- Carries power and signal leads, up to 9 mm thick, over moving parts inside a pallet shuttle. They must be tied down.
- Datum: shuttle centre, rail top.
- A cross-wall at X −105 to −90 has a notch at Y 14 to 70 with its floor at Z 95, and M4 threads there at X −97.5, Y 31 and 52.
- The chassis floor is at Z 6, with an M4 thread at X −322, Y 42.
- A chain crosses at X −87 to −52, up to Z 88.
- A rotating shaft runs along Y 0, within Y ±16. It stays below Z 87 from X −110 to −292, but its outer joint at X −338 swings up to Z 98.
- The cover above is at Z 116.
- 300 a year.

The leads have to cross a chain and a swinging shaft with only 28 mm between chain and cover. A 2 mm DC01 sheet at Z 95 to 97 clears the chain by 7 mm and leaves 19 mm for the leads.

It is laser-cut, bent twice and powder coated. The main strip is 42 mm wide, 7 mm clear of the notch on each side. It is screwed to the cross-wall and runs on to X −42, past the chain. At the other end a leg goes down to a 24 mm foot on the floor.

A wing covers the shaft from X −112 to −292. It stops there because the outer joint rises above the sheet's level farther out. The leg stands at Y 21 or more, beside the joint.

Five 8 x 3 mm slots take cable ties. A 12 mm hole in the top lets a key reach the foot's screw.

The model, in OpenSCAD:

```openscad
// Cable bridge.

$fn = 96;

CLEARANCE_M4 = 4.5;
FLOOR_Z = 6;
PARTITION_X = 90;
PARTITION_T = 15;
PARTITION_OUT = PARTITION_X + PARTITION_T;
PARTITION_MID = PARTITION_X + PARTITION_T / 2;
GUARD_T = 2;
// over the long lift chain and a universal shaft
BRIDGE_Z = 95;
BRIDGE_X = [-338, -42];
BRIDGE_Y = [-22, 21, 63];
BRIDGE_FOOT = 24;
BRIDGE_SCREWS = [for (y = [31, 52]) [-PARTITION_MID, y]];
BRIDGE_FOOT_SCREW = [BRIDGE_X[0] + BRIDGE_FOOT - 8, (BRIDGE_Y[1] + BRIDGE_Y[2]) / 2];
TIE_SLOT = [8, 3];
TIES = [[-65, 42], [-140, 42], [-190, 0], [-235, 0], [-268, 0]];

BRIDGE_H = BRIDGE_Z + GUARD_T - FLOOR_Z;
BEND_R = 2 * GUARD_T;                // outside; the inside radius is one thickness
BEND_X = BRIDGE_X[0] + BEND_R;       // axis of both bends
CORNER_R = 2;
eps = 0.1;

// Rounds the outer and the inner corners.
module rounded(r) {
    offset(r = -r) offset(delta = r)
        offset(r = r) offset(delta = -r)
            children();
}

module window(size, centre, radius) {
    translate(centre)
        offset(r = radius)
            square([size[0] - 2 * radius, size[1] - 2 * radius], center = true);
}

module top_outline() {
    near = -BRIDGE_Y[0];
    neck = -BRIDGE_Y[1];
    far = -BRIDGE_Y[2];
    wide = [BRIDGE_X[0] + 46, -PARTITION_OUT - 7];
    rounded(CORNER_R)
        polygon([
            [BEND_X, far], [BRIDGE_X[1], far], [BRIDGE_X[1], neck],
            [wide[1], neck], [wide[1], near], [wide[0], near],
            [wide[0], neck], [BEND_X, neck]
        ]);
}

module top() {
    linear_extrude(GUARD_T)
        difference() {
            top_outline();
            translate([BRIDGE_FOOT_SCREW[0], -BRIDGE_FOOT_SCREW[1]]) circle(d = 12);
            for (p = BRIDGE_SCREWS)
                translate([p[0], -p[1]]) circle(d = 5);
            for (p = TIES)
                window(TIE_SLOT, [p[0], -p[1]], 1);
        }
}

module foot() {
    translate([0, 0, BRIDGE_H - GUARD_T])
        linear_extrude(GUARD_T)
            difference() {
                rounded(CORNER_R)
                    translate([BEND_X, -BRIDGE_Y[2]])
                        square([BRIDGE_FOOT - BEND_R, BRIDGE_Y[2] - BRIDGE_Y[1]]);
                translate([BRIDGE_FOOT_SCREW[0], -BRIDGE_FOOT_SCREW[1]])
                    circle(d = CLEARANCE_M4);
            }
}

module bend_core() {
    translate([BEND_X, BEND_R])
        square([BRIDGE_FOOT, BRIDGE_H - 2 * BEND_R]);
}

// The upright leg with both bends, reaching a little into the top and the foot.
module leg() {
    translate([0, -BRIDGE_Y[1], 0])
        rotate([90, 0, 0])
            linear_extrude(BRIDGE_Y[2] - BRIDGE_Y[1])
                intersection() {
                    difference() {
                        offset(r = BEND_R) bend_core();
                        offset(r = BEND_R - GUARD_T) bend_core();
                    }
                    translate([BRIDGE_X[0] - eps, -eps])
                        square([BEND_R + 2 * CORNER_R + eps, BRIDGE_H + 2 * eps]);
                }
}

// Seen from below: Y is reversed, and Z runs down from the sheet's top face, 97 over the rail.
// A key reaches the foot's screw through the top.
module cable_bridge() {
    union() {
        top();
        leg();
        foot();
    }
}

cable_bridge();
```
